This is the arm between a drone's body and one motor pod. Take the centre of its inner end as the datum.

- The arm leaves the body level. A spigot is bonded 50 mm into it, with a 3 mm pin from below at 43 mm.
- Its outer end sits 413.6 mm out and 79.1 mm up, pointing 20° upward, in a pod sleeve with a 35.2 mm bore, 34 mm deep. A 3 mm pin enters from below, 18 mm from that end.
- A hand nut slides over the inner end. Its bore is 35.4 mm, and the rubber ring inside it has a 35 mm bore and must not be cut.
- Two 3.3 mm wires and a 2 mm signal lead run inside.
- The motor lifts with up to 66 N, 470 mm out from the datum.
- Outdoor use; 720 a year.

Nut and sleeve call for a 35 mm outside diameter. What remains to choose is the wall and the way from level to 20°.

I use 6061 tube with a 0.9 mm wall. The worst bending is where the spigot ends: 66 N x 420 mm / 800 mm³ = 35 MPa, far below yield. The tip moves about 1.7 mm at full thrust. The 33.2 mm bore has ample room for the wires.

One wide bend of 830 mm radius joins a 50 mm straight at the root to an 85 mm straight at the pod. Spigot and sleeve therefore sit on straight tube. On that radius the outer fibre stretches only 17.5 / 830 = 2.1 %, which hard tube stands without cracking. The inner side is squeezed as much, though, and an empty tube with so thin a wall starts to buckle at about 0.5 x 0.9 / 35 = 1.3 %. It is therefore rolled hard but filled with low-melting bending alloy, which runs out again in hot water.

Both ends have a 0.4 mm chamfer, which leads the tube into the nut's rubber ring. The two pin holes are drilled in a jig, and the tube is anodised.

The model, in build123d:

```python
"""Arm tube."""

import math
from build123d import *

def sin(angle):
    return math.sin(math.radians(angle))


def cos(angle):
    return math.cos(math.radians(angle))


MOTOR_R, ARM_Z = 800, 480
SOCKET_R = 212
SOCKET_L = 114
FLANGE_T = 4
TAIL_L = 50
JOINT_R = SOCKET_R + SOCKET_L
TUBE_D, TUBE_WALL, BEND_R, SWEEP, ROOT_PIN, PIN_D = 35, 0.9, 830, 20, 43, 3
TUBE_CHAMFER = 0.4  # leads the tube through the collar's O-ring
TUBE_R = JOINT_R + FLANGE_T
BEND_START = TUBE_R + TAIL_L
BEND_END_R, BEND_END_Z = BEND_START + BEND_R * sin(SWEEP), ARM_Z + BEND_R * (1 - cos(SWEEP))
SLEEVE_REACH = 94
SLEEVE_SEAT = 34
SLEEVE_PIN = 16
SLEEVE_START = (MOTOR_R - BEND_END_R) / cos(SWEEP) - SLEEVE_REACH  # along the tube from the end of its bend
LOW = (Align.CENTER, Align.CENTER, Align.MIN)


def peg(at, way, diameter, length, mode=Mode.ADD):
    with Locations(Plane(at, z_dir=way)):
        Cylinder(diameter / 2, length, align=LOW, mode=mode)


def drill(at, way, diameter, depth):
    peg(at, way, diameter, depth, Mode.SUBTRACT)


def on_tube(distance):
    """A point of the tube's outer straight, from the tube's root."""
    return Vector(BEND_END_R - TUBE_R, 0, BEND_END_Z - ARM_Z) + Vector(cos(SWEEP), 0, sin(SWEEP)) * distance


TUBE_HOLES = [(Vector(ROOT_PIN, 0, 0), Vector(0, 0, -1)), (on_tube(SLEEVE_START + SLEEVE_PIN), Vector(sin(SWEEP), 0, -cos(SWEEP)))]

with BuildPart() as tube:
    with BuildLine():
        root = Line((0, 0, 0), (TAIL_L, 0, 0))
        TangentArc(root @ 1, on_tube(0), tangent=(1, 0, 0))
        Line(on_tube(0), on_tube(SLEEVE_START + SLEEVE_SEAT))
    with BuildSketch(Plane.YZ):
        Circle(TUBE_D / 2)
        Circle(TUBE_D / 2 - TUBE_WALL, mode=Mode.SUBTRACT)
    sweep()
    chamfer([end.outer_wire().edge() for end in tube.faces().filter_by(GeomType.PLANE)], TUBE_CHAMFER)
    for at, way in TUBE_HOLES:
        drill(at, way, PIN_D + 0.1, TUBE_D)

result = tube.part
```
